The upper half of a wheel's chain guard must come off with the wheel in place, and this part is its outer face. Measured up from the axle, the fixed lower half ends at 235 mm, where it is 269 mm wide and tapers by 12.4 degrees on each side. The small sprocket and its chain, 143 mm across, can be set anywhere from 334 to 364 mm. A 2 mm sheet band, the hood's rim, is welded behind the part's curved edge. Two M6 screws pass through the part at 350 mm, 92 mm either side of the centre line, and through 12 mm tubes welded behind it. The tyre has a radius of 320 mm, and its side is 25 mm outside the band's edge. Mud, and hands leaning on it, are its only loads; 24 are needed a year.

A cover that only keeps hands and mud off a chain needs stiffness more than strength. Flat 2 mm S235 does this once the band is welded round it, and leaves 23 mm to the tyre. It is laser-cut, so the curved outline costs no tooling.

The lower edge is straight, at 236 mm. The 1 mm gap lets the hood lift without rubbing on the lower half. The sides carry on its taper and run into a 107 mm radius about a point 349 mm up, the middle of the sprocket's travel. The chain stays well inside wherever the sprocket is set.

Two 7 mm holes take the screws. They lie 362 mm from the axle, 42 mm outside the tyre's tread, so a key reaches them over the wheel.

CAD program (build123d, mm):

```python
"""Hood cover. The hood lifts off with the wheel in place, and bares chain, pinion and gearbox bolts.
Drawn about the axle, with x up and z toward the tyre."""

import math
from build123d import *

SHEET = 2
HUB_D = 120
CHAIN_PITCH = 25.4
CHAIN_LINKS = 54
BIG_TEETH = 38
SMALL_TEETH = 15
BIG_R, SMALL_R = (CHAIN_PITCH / 2 / math.sin(math.pi / n) for n in (BIG_TEETH, SMALL_TEETH))
CHAIN_C = 340
for _ in range(8):  # the centre distance at which the chain closes
    CHAIN_LEAN = math.asin((BIG_R - SMALL_R) / CHAIN_C)
    CHAIN_RUN = (CHAIN_LINKS - (BIG_TEETH + SMALL_TEETH) / 2 - (BIG_TEETH - SMALL_TEETH) * CHAIN_LEAN / math.pi) / 2
    CHAIN_C = CHAIN_RUN * CHAIN_PITCH / math.cos(CHAIN_LEAN)
TAKE_UP, LET_DOWN = 30, 2  # the gearbox's slots, and what of them lies below its place with a new chain; the rest takes up two links
SLOT_C = CHAIN_C + TAKE_UP / 2 - LET_DOWN
GUARD_R = 180
GUARD_TOP_R = 105
GUARD_SPLIT = 235
HOOD_GAP = 1
HOOD_SCREWS = [(350, -92), (350, 92)]


def polar(r, angle):
    return r * math.cos(math.radians(angle)), r * math.sin(math.radians(angle))


def egg(big, small, apart):
    """Two circles on the x axis, and their tangents."""
    angle = math.degrees(math.acos((big - small) / apart))
    (a, b), (c, d) = polar(big, angle), polar(small, angle)
    with BuildSketch() as shape:
        with BuildLine():
            ThreePointArc((a, b), (-big, 0), (a, -b))
            Line((a, -b), (apart + c, -d))
            ThreePointArc((apart + c, -d), (apart + small, 0), (apart + c, d))
            Line((apart + c, d), (a, b))
        make_face()
    return shape.sketch


edge = GUARD_SPLIT + HOOD_GAP
keep = Keep.TOP
screws = HOOD_SCREWS

with BuildPart() as cover:
    extrude(egg(GUARD_R + SHEET, GUARD_TOP_R + SHEET, SLOT_C), amount=SHEET)
    Hole(HUB_D / 2 + 2)
    split(bisect_by=Plane.YZ.offset(edge), keep=keep)
    with Locations(*screws):
        Hole(3.5)

result = cover.part
```
